- A scrub head is raised by an actuator whose 8 mm cross pin runs in two upright ears on the head's plate. This is one ear; 600 are needed a year.
- Heights are from the top of the head's plate, which is stainless steel; lengths are from the pin's axis.
- The pin must float freely between 60 and 92 mm. At the top of that travel it picks the head up.
- Load: the actuator pulls 900 N at its peak, shared by two ears.
- A 32 mm spring and a 34 mm washer stand between the ears, whose inner faces are 35 mm apart.
- With the head raised, whatever is higher than 84 mm enters a notch in the chassis and must stay within 18 mm fore and aft.
- Damp air, with splashes of detergent.

The ear is a flat plate with a slot, so laser cutting gives it its whole form. I use 5 mm stainless 304, because detergent splashes it and it is welded to the head's stainless plate.

The slot is 8.3 mm wide and 40 mm long, which lets the pin travel the full 32 mm. Above it 8 mm of plate remain. Half of the actuator's peak is 450 N; as a short beam over the slot this bridge sees 450 x 8.3 / 8 = 467 N mm, and with 5 x 8² / 6 = 53 mm³ that is 9 MPa.

The foot is drawn 60 mm long, and its rounded corners leave 53 mm of it flat for the weld. The sides taper to 24 mm at the top, 104 mm up. At 84 mm the ear is 15.5 mm to each side of the middle, so it enters the chassis notch with 2.5 mm to spare. Straight sides from the same foot would hit the edge. All corners have a 3 mm radius.

The part in CadQuery (millimetres):

```python
"""Lift ear. z is counted from the floor, so the top of the head's plate lies at z = 66; the pin's axis is at x = 0."""

import cadquery as cq

PLATE = 5                                 # thickness of the ear
CLEVIS_PIN_D = 8
HEAD_TOP = 66
HEAD_FLOAT = 19
HEAD_GIVE = 13
HEAD_SPRING_L = 66
SEAT_WASHER = (21, 34, 3)
HEAD_EYE_Z = HEAD_TOP + HEAD_SPRING_L + SEAT_WASHER[2] + CLEVIS_PIN_D / 2


def side_plate(points, radius=3, slots=()):
    """A flat plate drawn in side view about y = 0, with slots for a clevis pin (x, z, travel each way, angle)."""
    part = (
        cq.Workplane("XZ", origin=(0, PLATE / 2, 0))
        .polyline(points).close()
        .extrude(PLATE)
        .edges("|Y").fillet(radius)
    )
    for x, z, travel, angle in slots:
        part = (
            part.moveTo(x, z)
            .slot2D(2 * travel + CLEVIS_PIN_D, CLEVIS_PIN_D + 0.3, angle)
            .cutThruAll()
        )
    return part


top = HEAD_EYE_Z + HEAD_FLOAT + 12

result = side_plate(
    [(-30, HEAD_TOP), (30, HEAD_TOP), (12, top), (-12, top)],
    slots=[(0, HEAD_EYE_Z + (HEAD_FLOAT - HEAD_GIVE) / 2, (HEAD_FLOAT + HEAD_GIVE) / 2, 90)],
)
```
